The electronics hold of a rescue drone is closed by a flat aluminium deck, and the battery connector pokes up through it; this piece keeps water out where the connector's flange is drawn up against the deck's underside. Measured from the connector's centre, the flange is 59 × 15.4 mm with 5 mm corners, the deck's opening is 41 × 11 mm with 2.6 mm corners, and two round stops of 4.2 mm diameter, 26 mm to either side, hold the faces 1 mm apart round the M2 screws. The joint must meet IP67, is opened only for repair, and 200 are needed a year.

Two flat faces held 1 mm apart need something soft that fills the gap without bending the 59 mm flange between its two screws. I use closed-cell silicone sponge, 1.5 mm thick. The stops squeeze it by a third, however hard the screws are turned.

The outline follows the flange and the opening follows the deck's. That leaves a land 2.2 mm wide along the long sides, the narrowest stretch beside the opening. The two holes are 4.4 mm, so the sponge slips over the 4.2 mm stops and does not get caught on top of them. Sponge surrounds each hole completely, with 1.3 mm left at the outer end, so water that creeps down a screw is shut in as well.

The shape is flat, so it is laser-cut from sheet. No die has to be paid for at 200 a year.

The part in FreeCAD (millimetres):

```python
"""Deck gasket. Between the plug's flange and the deck."""

import FreeCAD as App
import Part
from FreeCAD import Vector

HOLD_R = 5
PLUG_SCREW_X = 26
PLUG_NECK = (41, 11)
PLUG_FLANGE = (59, 15.4, 3.5)
SPONGE_T = 1.5
STOP_D = 4.2


def plug_screws():
    return [(PLUG_SCREW_X, 0), (-PLUG_SCREW_X, 0)]


def rounded_plate(length, width, radius):
    plate = Part.makeBox(length, width, SPONGE_T, Vector(-length / 2, -width / 2, 0))
    corners = [e for e in plate.Edges if e.BoundBox.ZLength > SPONGE_T / 2]
    return plate.makeFillet(radius, corners)


gasket = rounded_plate(*PLUG_FLANGE[:2], HOLD_R)
gasket = gasket.cut(rounded_plate(*PLUG_NECK, 2.6))
for x, y in plug_screws():
    gasket = gasket.cut(Part.makeCylinder(STOP_D / 2 + 0.1, SPONGE_T, Vector(x, y, 0)))

result = gasket
Part.show(result)
```
